This roller flings foam discs out of a toy robot. It sits directly on a small motor's shaft and carries a rubber band that grips the disc.

Datum: the motor's front face, with the shaft pointing down. The shaft is 2 mm thick and 9 mm long. The disc channel's roof ends 1.8 mm below the datum and its floor lies 8 mm below. Under the shaft the floor has a window, at least 6.4 × 4.6 mm, that is free down to 10.6 mm. The discs are 5 mm thick and lie on the floor.

The band is TPE of 85 Shore A. As moulded, it has a 16.5 mm bore, is 21.5 mm outside and 4.3 mm high. Fitted, it must measure 22 mm outside and stay tight at 12,500 rpm.

The motor gives 0.7 mN m running and 3.6 stalled. Indoor use, 100,000 a year.

At this speed I want a round, light part that runs true, so I mould it in acetal and feed it at the centre of its hub.

The band keeps its volume when stretched. To measure 22 mm outside it needs a rim of √(22² − 21.5² + 16.5²) = 17.15 mm, so I make it 17.2. That stretches it by 4%. At 12,500 rpm its spin causes about 0.18 MPa, which I expect to open it by roughly 1%, so it stays tight. A flange 0.6 mm high stops it sliding down.

The body is 5.2 mm high, 0.4 mm above the floor and 0.6 below the roof. A thin web joins rim and hub.

The shaft reaches below the floor, so the hub does too. It is 3.8 mm thick there, 0.4 mm clear in the window's narrow direction and 0.8 below. The bore is 1.96 mm for a press fit, 6.6 mm deep and blind. Its floor sets the height when the roller is pressed home.

The part in CadQuery (millimetres):

```python
"""Launch roller. Its z = 0 is the underside of its rim, 7.6 mm below the motor's front, and z points up to the motor.
DECK_Z, ROOF_Z and ROLLER_Z are heights in the robot; the motor's front lies at ROOF_Z."""

import cadquery as cq

WALL = 1.8
LEAD = 0.3  # lead-in chamfers

DECK_Z = 187
CHANNEL_H = 6.2
ROOF_Z = DECK_Z + CHANNEL_H + WALL  # top of the plate over the disc channel
MOTOR_SHAFT = 2
SHAFT_L = 9
MOTOR_BORE = MOTOR_SHAFT - 0.04  # of what is pressed on its shaft
BORE_FLOOR = 0.8  # pressed bores are blind, and the shaft or pin stops on their floor
ROLLER_D = 22
BAND_T = 2.4
ROLLER_Z = DECK_Z + 0.4

r, stop = ROLLER_D / 2 - BAND_T, ROOF_Z - SHAFT_L - ROLLER_Z
roller = (
    cq.Workplane("XZ")
    .polyline([
        (0, stop - BORE_FLOOR), (1.9, stop - BORE_FLOOR), (1.9, 0),
        (r + 0.6, 0), (r + 0.6, 0.9), (r, 0.9), (r - 0.06, 5.2),
        (r - 1.3, 5.2), (r - 1.4, 1.6), (2.5, 1.6), (2.4, 5.2),
        (MOTOR_BORE / 2 + LEAD, 5.2), (MOTOR_BORE / 2, 5.2 - LEAD), (MOTOR_BORE / 2, stop), (0, stop),
    ])
    .close()
    .revolve(360, (0, 0), (0, 1))
    .faces(">Z")
    .edges(cq.selectors.RadiusNthSelector(-1))
    .fillet(0.3)
)

result = roller
```
